This is the fixed housing of a robot-joint reducer. Distances run from its output-side end toward the motor.

- Fixed link: bore 124 H7, face at 24.5 mm, sixteen M6 bolts on a 135 mm circle
- Two main bearings, outer diameter 115 mm, outer rings 9 mm wide; their inward faces lie at 20.5 and 40.5 mm
- Between them, 40 loose rollers, 4 × 19.8 mm, evenly spaced on a 104 mm circle, each pressed outward and sideways with up to 1.2 kN; they go in from the motor side
- Shaft seal 120 × 7 mm at the output end
- Cover: joint face at 44.5 mm, bore 124 H7, 10.5 mm deep; O-ring 120 × 2 mm; two M6 screws on the bolt circle
- Torque 833 N m in an emergency stop
- Display units must show the front bearing and the rollers over about a quarter turn
- Outside diameter at most 160 mm
- 1,500 a year

Ductile iron, sand cast and turned, is strong enough: 1.2 kN on half a roller's length is 1,200 / (4 × 9.8) = 31 MPa. The rollers lie half sunk. Their grooves are drilled and reamed as whole holes, then the ring is bored to 104 mm through the centres. Seats and pilots are ground in one holding; the grooves are form ground last, from the bearing seats.

The nose keeps 4.5 mm of wall between the 115 mm seat and the 124 mm pilot. Its first 11.5 mm is 123.5 mm across, to lead into the link. Where the pilot meets the flange, an undercut 123 mm across and 2 mm wide takes in the 0.4 mm fillet, so even a sharp-edged bore seats on the face; a 1.5 mm fillet on the pilot itself would hold such a link over 1 mm off. The flange is 145 × 20 mm, with 1.7 mm outside the bolt holes. The O-ring groove is 120.9 mm across and leaves 2.9 mm beneath.

Display units get two slots, 10 mm wide and 87° between their end centres. The rear one opens half the rollers' length, so the other half still holds them. It also crosses five bolt holes, so such a case must not carry the rated loads.

CAD program (build123d, mm):

```python
"""Case of a display unit. A case for service leaves out the slots, cut by the last loop."""

import math
from build123d import *

PINS = 40
PIN_D = 4
PIN_CIRCLE = 104
PIN_PHASE = 180 / PINS
CLEARANCE = {4: 4.5, 6: 6.6, 8: 9}
BREAK = 0.3  # chamfer on the mouth of a hole
LEAD_IN = 0.5  # chamfer on a seat
MAIN_OD = 115
MAIN_HOUSING_D = MAIN_OD + 0.02  # H7 in the case
SEAL_OD = 120
PILOT_D, NOSE_D, NOSE_LEAD, NOSE_L, NOSE_FILLET = 124, 123.5, 11.5, 24.5, 0.4  # pilot 124 h7 for the arm's bore
UNDERCUT_D, UNDERCUT_W = 123, 2  # sinks the fillet below the pilot, so that a sharp-edged bore seats on the flange
FLANGE_D, FLANGE_T, FLANGE_EDGE = 145, 20, 0.9
SPIGOT_D, SPIGOT_L = PILOT_D - 0.02, 10  # h5 in the cover's H7, which centres the cover within 0.03
FLANGE_BACK = NOSE_L + FLANGE_T
CASE_L = FLANGE_BACK + SPIGOT_L
SEAL_SEAT = 7.5
RING_Z, RING_W = 20.5, 20
O_GROOVE_D, O_GROOVE_Z, O_GROOVE_W = 120.9, FLANGE_BACK + 3.5, 2.7
BOLTS, BOLT_CIRCLE, BOLT = 16, 135, 6  # the arm's M6 bolts, grade 12.9 at 15 N m, which bear on the iron cover
COVER_SCREW_ANGLE = 3.5 * 360 / BOLTS
SLOT_W, SLOT_ANGLE, SLOT_FLOOR_R = 10, 43.5, 50
NOSE_SLOT_Z, FLANGE_SLOT_Z = 10.5, RING_Z + RING_W - SLOT_W / 2
CASE_OUTSIDE = [(NOSE_D, 0, 0.7), (NOSE_D, NOSE_LEAD), (PILOT_D, NOSE_LEAD + (PILOT_D - NOSE_D) / 2), (PILOT_D, NOSE_L - UNDERCUT_W),
                (UNDERCUT_D, NOSE_L - UNDERCUT_W, -NOSE_FILLET), (UNDERCUT_D, NOSE_L, -NOSE_FILLET),
                (FLANGE_D, NOSE_L, FLANGE_EDGE), (FLANGE_D, FLANGE_BACK, BREAK), (SPIGOT_D, FLANGE_BACK), (SPIGOT_D, CASE_L, 0.8)]
CASE_INSIDE = [(SEAL_OD, 0, LEAD_IN), (SEAL_OD, SEAL_SEAT), (MAIN_HOUSING_D, SEAL_SEAT, LEAD_IN), (MAIN_HOUSING_D, RING_Z), (PIN_CIRCLE, RING_Z),
               (PIN_CIRCLE, RING_Z + RING_W), (MAIN_HOUSING_D, RING_Z + RING_W), (MAIN_HOUSING_D, CASE_L, LEAD_IN)]


def polar(radius, angle):
    return radius * math.cos(math.radians(angle)), radius * math.sin(math.radians(angle))


BOLT_HOLES = [polar(BOLT_CIRCLE / 2, k * 360 / BOLTS) for k in range(BOLTS)]
COVER_SCREWS = [polar(BOLT_CIRCLE / 2, COVER_SCREW_ANGLE + k * 180) for k in range(2)]
PIN_PLACES = [polar(PIN_CIRCLE / 2, PIN_PHASE + k * 360 / PINS) for k in range(PINS)]


def half_section(points):
    """The closed profile of a turned piece, with its chamfers and radii."""
    with BuildSketch(Plane.XZ) as section:
        with BuildLine():
            Polyline(*[(p[0] / 2, p[1]) for p in points], close=True)
        make_face()
        for d, z, edge in (p for p in points if len(p) == 3):
            corner = section.vertices().sort_by_distance((d / 2, z, 0))[0]
            if edge > 0:
                chamfer(corner, edge)
            else:
                fillet(corner, -edge)
    return section.sketch


def ring_section(bore, outside, z, width, edge=0):
    corners = [(outside, z), (outside, z + width), (bore, z + width), (bore, z)]
    return half_section([(*corner, edge) if edge else corner for corner in corners])


def through_hole(d, length, top=BREAK, bottom=BREAK):
    """The room of a hole from z = 0 up, with a chamfer at each mouth."""
    with BuildPart() as room:
        revolve(half_section([(0, 0), *([(d + 2 * bottom, 0)] if bottom else []), (d, bottom), (d, length - top),
                              *([(d + 2 * top, length)] if top else []), (0, length)]), Axis.Z)
    return room.part


with BuildPart() as case:
    revolve(half_section(CASE_OUTSIDE + CASE_INSIDE[::-1]), Axis.Z)
    revolve(ring_section(O_GROOVE_D, FLANGE_D, O_GROOVE_Z, O_GROOVE_W), Axis.Z, mode=Mode.SUBTRACT)
    with Locations(*[(x, y, RING_Z) for x, y in PIN_PLACES]):  # the pins lie half sunk in these grooves, and come in from the rear
        add(through_hole(PIN_D, RING_W, BREAK, 0), mode=Mode.SUBTRACT)
    for places, d in ((BOLT_HOLES, CLEARANCE[BOLT]), (COVER_SCREWS, BOLT)):
        with Locations(*[(x, y, NOSE_L) for x, y in places]):
            add(through_hole(d, FLANGE_T), mode=Mode.SUBTRACT)
    for z in (NOSE_SLOT_Z, FLANGE_SLOT_Z):  # the slots that lay the main bearing and the pins open
        with BuildSketch(Plane.XY.offset(z - SLOT_W / 2)):
            Polygon((0, 0), polar(FLANGE_D, -SLOT_ANGLE), polar(FLANGE_D, SLOT_ANGLE), align=None)
        extrude(amount=SLOT_W, mode=Mode.SUBTRACT)
        for angle in (-SLOT_ANGLE, SLOT_ANGLE):
            with BuildSketch(Plane((*polar(SLOT_FLOOR_R, angle), z), x_dir=(0, 0, 1), z_dir=(*polar(1, angle), 0))):
                Circle(SLOT_W / 2)
            extrude(amount=FLANGE_D / 2, mode=Mode.SUBTRACT)

result = case.part
```
